- Holds a laser diode and its lens barrel on one axis, and passes the diode's heat to a heat sink. 10,000 a year.
- Datum: the lower face of the sink; heights run up into it.
- Sink: 16 mm bore, 40 mm deep. The holder goes in from below, is bedded in heat-conducting adhesive, and must stop at the face. An M3 set screw meets its side at 9 mm.
- Diode: flange 9 mm across and 1.5 thick, its underside at 14.5 mm; can 6.8 across, pointing down 5 mm; leads up.
- A bought ring, M10 x 0.5, 7 mm long with an 8.8 mm nose 1.6 long, secures the flange from above.
- Lens barrel: M9 x 0.5, screwed in from below; its threaded end is 8 mm long and carries a 7 mm lens of 7 mm focal length. Its nose, 14 mm across and 10 long, stands 0.5 mm below the holder, as room to set the focus, which lies 30 mm below the nose.
- A thermistor bead, 4 x 2 mm, is glued on the upper end.
- Heat: 8.5 W. The diode stops at 53 °C.

Two fine threads and a press seat must share an axis, so the holder is turned. Free-cutting brass takes 0.5 mm pitch threads cleanly and conducts heat well enough for so short a path.

Outside it is 15.95 mm, which leaves 0.025 mm of adhesive all round. Over 24 mm of length that is 1,200 mm² of contact, so even an adhesive of 1 W/m·K adds only about 0.02 K/W. A rim of 18 mm, 1 mm thick, stops on the sink.

The diode's seat is 15.5 mm from the lens end and 8.97 mm across, a 0.03 mm press on the flange. It is 1.25 mm deep, so the flange stands 0.25 mm proud of it, under the ring's nose. A 7 mm throat clears the can.

The lens thread runs 10 mm deep, longer than the barrel's threaded end, so the barrel can go in by the whole 0.5 mm that its nose leaves for focusing. The upper face is about 2.5 mm wide outside the ring's thread, enough for the thermistor.

CAD program (CadQuery, mm):

```python
"""Diode holder. z = 0 is its lens end, 1 mm below the sink's lower face. Its rim stops on the heat sink. The lens barrel screws in from below; the diode is pressed onto its seat from above, and a threaded ring secures it."""

import cadquery as cq

HOLDER_D, HOLDER_L, HOLDER_RIM_D, HOLDER_RIM, HOLDER_THROAT, HOLDER_TAP = 15.95, 25, 18, 1, 7, 10
HOLDER_SEAT = 15.5  # puts the emitter 8.3 behind the 7 mm lens, and so the focus 30 below the lens barrel's nose
DIODE_D = 9
DIODE_FLANGE = 1.5
DIODE_PILOT = 1.25
RETAINER_THREAD = 10
RETAINER_TAP = 7.2
LENS_THREAD = 9
LENS_PITCH = 0.5
DIODE_BORE = DIODE_D - 0.03


def turned(outline):
    """A piece revolved about z from (radius, height) corners."""
    return cq.Workplane("XZ").polyline(outline).close().revolve(360, (0, 0), (0, 1))


outer, seat, thread, core = HOLDER_D / 2, DIODE_BORE / 2, RETAINER_THREAD / 2, (RETAINER_THREAD - LENS_PITCH) / 2

result = turned([(LENS_THREAD / 2, 0), (HOLDER_RIM_D / 2, 0), (HOLDER_RIM_D / 2, HOLDER_RIM), (outer, HOLDER_RIM), (outer, HOLDER_L - 0.5), (outer - 0.5, HOLDER_L),
               (thread, HOLDER_L), (thread, HOLDER_L - RETAINER_TAP), (core, HOLDER_L - RETAINER_TAP), (core, HOLDER_SEAT + DIODE_FLANGE), (seat, HOLDER_SEAT + DIODE_PILOT),
               (seat, HOLDER_SEAT), (HOLDER_THROAT / 2, HOLDER_SEAT), (HOLDER_THROAT / 2, HOLDER_TAP + 3), ((LENS_THREAD - LENS_PITCH) / 2, HOLDER_TAP + 3),
               ((LENS_THREAD - LENS_PITCH) / 2, HOLDER_TAP), (LENS_THREAD / 2, HOLDER_TAP)])
```
